- Stands on the drain sieve of a polishing machine's basin. It is the handle for lifting the sieve out, and the way out for slurry when the sieve is choked.
- Datum: the basin's floor beside the drain.
- Sieve: a disc 1.52 thick whose underside lies 4 below the floor. Its middle is free of holes within 28 diameter and can be cut open.
- In the basin's centre a collar guards the spindle bearings. Its edge is 51 above the floor, and the liquid must never reach it.
- Round this collar hangs the platen's skirt, 704 in diameter, which turns at up to 100 rpm. Its lower edge is 29 above the floor.
- Flow: up to 1 L/min of silica slurry, pH 10 to 11.
- Operators grip it with wet gloves.
- One for each machine, so 40 a year.

One piece of tube can do both jobs: its open top is the overflow and its outside is the grip. I saw it from stainless steel 304 tube of 25.4 × 1.5 mm and weld it into the sieve. The diameter fits the sieve's plain middle. The saw leaves a sharp rim just where the operator grips, so its edges are broken by 0.3 mm, inside and outside, before the pipe is welded in.

The length decides how it works. At 27.2 mm, with its foot level with the sieve's underside, it ends 23 mm above the floor. In normal running the slurry stays below that and goes through the sieve.

If the sieve chokes, the liquid rises to the pipe's rim and runs in. The rim is a round weir, π × 22.4 = 70 mm long. At 1 L/min it needs a head of about (1.67 × 10⁻⁵ / (1.8 × 0.07))^(2/3) = 0.0026 m. The level thus stops near 26 mm, 3 mm below the platen's skirt and 25 mm below the collar's edge. With a rim as high as the skirt's lower edge, 29 mm above the floor, the skirt would dip 2.6 mm into the slurry and could throw it over the collar, onto the bearings.

The 23 mm above the floor still give gloved fingers enough to hold.

CAD program (OpenSCAD, mm):

```openscad
// Overflow pipe. z = 0 is its foot, 4 below the basin's floor.

$fn = 96;

DECK = 1020;
BASIN_T = 2.66;
HOOP_D = 38.1;
BASIN_FLOOR = DECK + HOOP_D;
DRAIN_WALL = 1.5;
SIEVE_SEAT = 4;
OVERFLOW_D = 25.4;
OVERFLOW_TOP = 1084;  // 6 below the edge of the platen's skirt
BREAK = 0.3;  // at the rim's edges, which a hand meets
DISH_TOP = BASIN_FLOOR + BASIN_T;

d = OVERFLOW_D;
bore = OVERFLOW_D - 2 * DRAIN_WALL;
length = OVERFLOW_TOP - DISH_TOP + SIEVE_SEAT;

// Half section of the wall; the foot is welded and stays square
module wall() {
    polygon([
        [bore / 2, 0],
        [d / 2, 0],
        [d / 2, length - BREAK],
        [d / 2 - BREAK, length],
        [bore / 2 + BREAK, length],
        [bore / 2, length - BREAK]
    ]);
}

rotate_extrude()
    wall();
```
